This is the outer side plate of a welded lifting carriage, one each side. Datum: y forward from the rear face of the carriage's 20 mm back plate, z up from the clamp sleeve's axis, in mm.

The back plate's edge meets our inner face from z 50 to 458; a roof plate meets it up to z 470. The clamp sleeve, a 120 square tube with 16 corners and 1% tolerance, passes through at y 185. It pulls forward with up to 80 kN. Below it a clamp cylinder of 50 diameter passes at z −95 and is fitted from outside; its port bosses, 21 across, reach 35 below its axis. Two 30 tie bars pass at y 110, z 150 and 393. A contact pad's seat is welded to our front edge at y 265, from z −75 to 75.

80 a year, painted, outdoors.

The main loads lie in the plate's own plane, so a flat 12 mm S355 plate is enough. It is laser-cut with every opening and welded into the carriage.

It runs from y −14 to 265 and from z −170 to 487, so it overlaps back and roof and leaves ledges for their fillet welds. The back plate begins 50 mm above the sleeve's axis, so the sleeve's 80 kN passes up to it. Just above the sleeve the plate is 279 mm wide: 80,000 / (279 × 12) = 24 MPa in shear.

The sleeve's window is 123 mm square with 14 mm corners. The tube lies against one edge, whatever its tolerance, and weld fills the rest. The cylinder's opening is 72 × 88 mm, so its port bosses pass through. Only 10 mm separates cylinder and sleeve, too little for a useful strip of plate, so the two openings run together and the sleeve's weld is interrupted there. The tie bars have 30.6 mm holes.

The part in CadQuery (millimetres):

```python
"""Carriage side, drawn flat: x here is the brief's y + 825, y here is the brief's z + 615, and the thickness runs along z."""

import cadquery as cq

CARRIAGE_LOW = 455
SIDE_T = 12
SIDE_Y = (811, 1090)
SIDE_TOP = 1102
TIES = [(935, 1008), (935, 765)]
TIE_D = 30
TUBE_ROOM, TUBE_CORNER = 3, 14  # the sleeve's window takes tube 1% over size with corners from R12; the tube lies on one edge and the weld fills the rest
CLAMP_Y = 1010
CLAMP_Z = 615
SLEEVE = (120, 8, 16)
CLAMP_RAM_Z = 520


def window(width, height, corner, place):
    return (
        cq.Workplane("XY")
        .center(*place)
        .rect(width, height)
        .extrude(SIDE_T)
        .edges("|Z")
        .fillet(corner)
    )


rear, front = SIDE_Y
low = CARRIAGE_LOW - 10
plate = (
    cq.Workplane("XY", origin=(rear, low, 0))
    .box(front - rear, SIDE_TOP - low, SIDE_T, centered=False)
    .edges("|Z and <Y")
    .fillet(15)
    .edges("|Z and >Y and >X")
    .fillet(4)
    .edges("|Z and >Y and <X")
    .fillet(25)
    .faces(">Z")
    .workplane(origin=(0, 0, SIDE_T))
    .pushPoints(TIES)
    .hole(TIE_D + 0.6)
    .cut(window(SLEEVE[0] + TUBE_ROOM, SLEEVE[0] + TUBE_ROOM, TUBE_CORNER, (CLAMP_Y - TUBE_ROOM / 2, CLAMP_Z - TUBE_ROOM / 2)))
    .cut(window(72, 88, 12, (CLAMP_Y, CLAMP_RAM_Z + 5)))
)

result = plate
```
